Two of these cushions end the travel of a robot's elbow, one for each direction, so 3,000 are needed a year. Each is backed by a flat steel face, the end of a curved block 19 mm wide and 22.5 mm high from the track's floor, that stands 0.8 mm off a radial plane through the joint's axis, and is struck by a steel pin, 16 mm across, moving on a 52.5 mm radius. Contact should begin with the pin's centre 24.9° from that plane. The cushion must absorb 49 J without passing on more than about 14 kN. It lies in a curved track between radii of 42.5 and 62.5 mm, and has 24.5 mm of height, of which the pin covers the upper 18. It works indoors and is replaced after a crash.

To take 49 J at 14 kN, the cushion must give 2 × 49 / 14,000 = 7 mm. Polyurethane can be squeezed to about half its length, so I need 14 mm between steel face and pin, and the given contact angle provides just that.

The section is 17 × 17 mm, curved along the track. The pad is bonded flush with the top of the steel block, 5.5 mm above the track's floor, which leaves 1.5 mm at both sides, 2 mm above and 5.5 mm below for the rubber to bulge. That is not enough for the whole stroke: rubber keeps its volume, so at half its length the section would grow to 2 × 289 = 578 mm², and the track has 20 × 24.5 = 490 mm². The pad meets the side walls after about 4 mm, and at the end some rubber must flow past the pin, so the last of the stroke is stiffer than my sum and the force may pass 14 kN. The pin covers 16 × 16 mm of the pad's section, so at 14 kN the pressure is 14,000 / 256 = 55 MPa, and higher if the force is, and I choose a hard grade, 60 Shore D. Force and recovery still want a crash test.

A flat end is bonded to the steel. The other end has a hollow of the pin's own 16 mm diameter, about 3 mm deep, so the pin lands on a surface and not on a line that would cut the rubber.

The pads are milled from slab. The shape is symmetrical through its height, so one part, turned over, serves both directions.

The model, in build123d:

```python
"""Stop pad. Z is the joint's axis and x = 0 the radial plane; the flat end lies at x = -0.8 and the hollow farther toward -x.
z = 0 is the pad's underside, 5.5 mm above the track's floor."""

import math
from collections import namedtuple
from build123d import *

RANGES = ((-170, 170), (-100, 130), (-200, 70), (-270, 270), (-130, 130), (-400, 400))
OVERRUNS = (1.25, 0.7, 1)  # from the ends of the ranges to the buffers of axes 1 to 3
DRAFT = 2
GAP = 2  # between two links; a felt ring in it keeps out dust, but not water
LEAD_IN = 0.4  # chamfer at the mouth of a seat
REAM_STOCK = 0.2
PITCH = {3: 0.5, 4: 0.7, 5: 0.8, 6: 1, 8: 1.25, 10: 1.5, 12: 1.75}
Cut = namedtuple("Cut", "side level spots d depth kind cored fine", defaults=("drill", 0, 0))
CENTRE = [(0, 0)]


def polar(radius, angle, centre=(0, 0)):
    return centre[0] + radius * math.cos(math.radians(angle)), centre[1] + radius * math.sin(math.radians(angle))


def bar_end(r, half, corner):
    """The angle from the middle of a curved bar to the centres of its corners."""
    return half - math.degrees(corner / r)


def curved_bar(r, width, half, corner):
    """An outline along a circle, which reaches the angle half to both sides of +v."""
    left, right = ([(*polar(r + s * side * (width / 2 - corner) + 0.01, 90 + side * bar_end(r, half, corner)), corner) for s in (1, -1)] for side in (1, -1))
    return [(0, 0, r + width / 2), *left, (0, 0, width / 2 - r), *right]


def slope(length, angle=DRAFT):
    return length * math.tan(math.radians(angle))


ELBOW_HALF = 56
FORK_IN = ELBOW_HALF + GAP
FORK_OUT = 72
SLOT_TRAVEL = 4  # for slots, of which this pad has none
STOP_3_R = 52.5
Pin = namedtuple("Pin", "shank seat nose reach")
ELBOW_PIN = Pin(32, FORK_OUT - FORK_IN, 16, 18)
BLOCK_HALF = 20
BLOCK_CORNER = 0.8
PAD_TURN, PAD_SIDE = bar_end(STOP_3_R, BLOCK_HALF, BLOCK_CORNER), 17  # a pad carries on the block's curve; 60 Shore D
STOP_PAD = curved_bar(STOP_3_R, PAD_SIDE, 19.5, BLOCK_CORNER)[:4] + [(-2 * BLOCK_CORNER, STOP_3_R + s * (PAD_SIDE / 2 - BLOCK_CORNER), BLOCK_CORNER) for s in (-1, 1)]
PAD_HOLLOW = Cut("+Z", PAD_SIDE, [polar(STOP_3_R, 270 - (RANGES[2][1] - RANGES[2][0]) / 2 - OVERRUNS[2] - PAD_TURN)], ELBOW_PIN.nose, PAD_SIDE + 0.5, "mill")


def point(axis, level, u=0, v=0):
    """The place (u, v) in the plane that crosses the axis at that level."""
    return Vector({"X": (level, u, v), "Y": (u, level, v), "Z": (u, v, level)}[axis[-1]])


def way(side):
    return point(side, -1 if side[0] == "-" else 1)


def arcs_of(arcs, inset=0):
    """Start, middle, end, centre and radius of each arc of an outline."""
    arcs = [(u, v, r - inset) for u, v, r in arcs]
    normals = [math.degrees(math.atan2(b[1] - a[1], b[0] - a[0]) - math.acos((a[2] - b[2]) / math.dist(a[:2], b[:2])))
               for a, b in zip(arcs, arcs[1:] + arcs[:1])]
    found = []
    for (u, v, r), enter, leave in zip(arcs, normals[-1:] + normals, normals):
        sweep = (leave - enter) % 360 if r > 0 else -((enter - leave) % 360)
        found.append((*(polar(r, enter + sweep * t, (u, v)) for t in (0, 0.5, 1)), (u, v), r))
    return found


def outline(arcs, level, inset=0, axis="Y"):
    """The sketch of an outline."""
    bends = [[point(axis, level, *p) for p in arc[:3]] for arc in arcs_of(arcs, inset)]
    edges = []
    for bend, following in zip(bends, bends[1:] + bends[:1]):
        edges += [Edge.make_three_point_arc(*bend), Edge.make_line(bend[2], following[0])]
    return Face(Wire(edges))


def pad(arcs, start, end, inset=0, axis="Y", mode=Mode.ADD):
    """Extrudes an outline between two levels."""
    extrude(outline(arcs, start, inset, axis), amount=abs(end - start), dir=point(axis, end - start).normalized(), mode=mode)


def rods(axis, d, start, end, spots=CENTRE, mode=Mode.ADD, taper=0):
    """Round bosses or holes between two levels; with taper they narrow toward the end."""
    planes = [Plane(point(axis, start, *p), z_dir=point(axis, end - start)) for p in spots]
    length = abs(end - start)
    add([Solid.make_cone(d / 2, d / 2 - slope(length, taper), length, p) if taper else Solid.make_cylinder(d / 2, length, p) for p in planes], mode=mode)


def pitch_of(cut):
    return cut.fine or PITCH.get(cut.d)


def core_depth(cut):
    """The drill goes three pitches past a thread, and a little past a reamer."""
    return cut.depth + (3 * pitch_of(cut) if cut.kind == "tap" else 1)


def machine(cuts):
    """Drills, taps and bores; seats get their lead-in."""
    for cut in cuts:
        r = cut.d / 2
        wall = [(r, 0), (r, cut.depth)]
        if cut.kind == "tap":
            wall += [(r - pitch_of(cut) / 2, cut.depth), (r - pitch_of(cut) / 2, core_depth(cut))]
        if cut.kind == "ream":
            wall += [(r - REAM_STOCK / 2, cut.depth), (r - REAM_STOCK / 2, core_depth(cut))]
        if cut.kind == "seat":
            wall = [(r + LEAD_IN, 0), (r, LEAD_IN), (r, cut.depth)]
        section = [(0, 0), (r, 0), (0, cut.depth)] if cut.kind == "mark" else [(0, 0), *wall, (0, wall[-1][1])]
        tool = Solid.revolve(Face(Wire.make_polygon([(x, 0, -z) for x, z in section])), 360, Axis.Z)
        add([at * tool for at in mouths(cut)], mode=Mode.SUBTRACT)


def stand(side, level, spot=(0, 0), toward=0):
    """A place on a face: z points out of it, and x lies at that angle in its plane."""
    return Plane(point(side, level, *spot), x_dir=point(side, 0, *polar(1, toward)), z_dir=way(side)).location


def mouths(cut, lift=0):
    """The places at a pattern's holes, lifted out of them by so much."""
    return [stand(cut.side, cut.level, spot) * Pos(0, 0, lift) for spot in cut.spots]


edge = STOP_PAD
thickness = PAD_SIDE
holes = ()
windows = ()
slots = ()
cuts = [PAD_HOLLOW]

with BuildPart() as part:
    for shape, mode in ((edge, Mode.ADD), *((w, Mode.SUBTRACT) for w in windows)):
        if isinstance(shape, list):
            pad(shape, 0, thickness, axis="Z", mode=mode)
        else:
            rods("Z", shape, 0, thickness, mode=mode)
    for d, spots in holes:
        rods("Z", d, 0, thickness, spots, Mode.SUBTRACT)
    for d, spots in slots:
        with BuildSketch():
            with Locations(*spots):
                SlotCenterToCenter(SLOT_TRAVEL, d)
        extrude(amount=thickness, mode=Mode.SUBTRACT)
    machine(cuts)

result = part.part
```
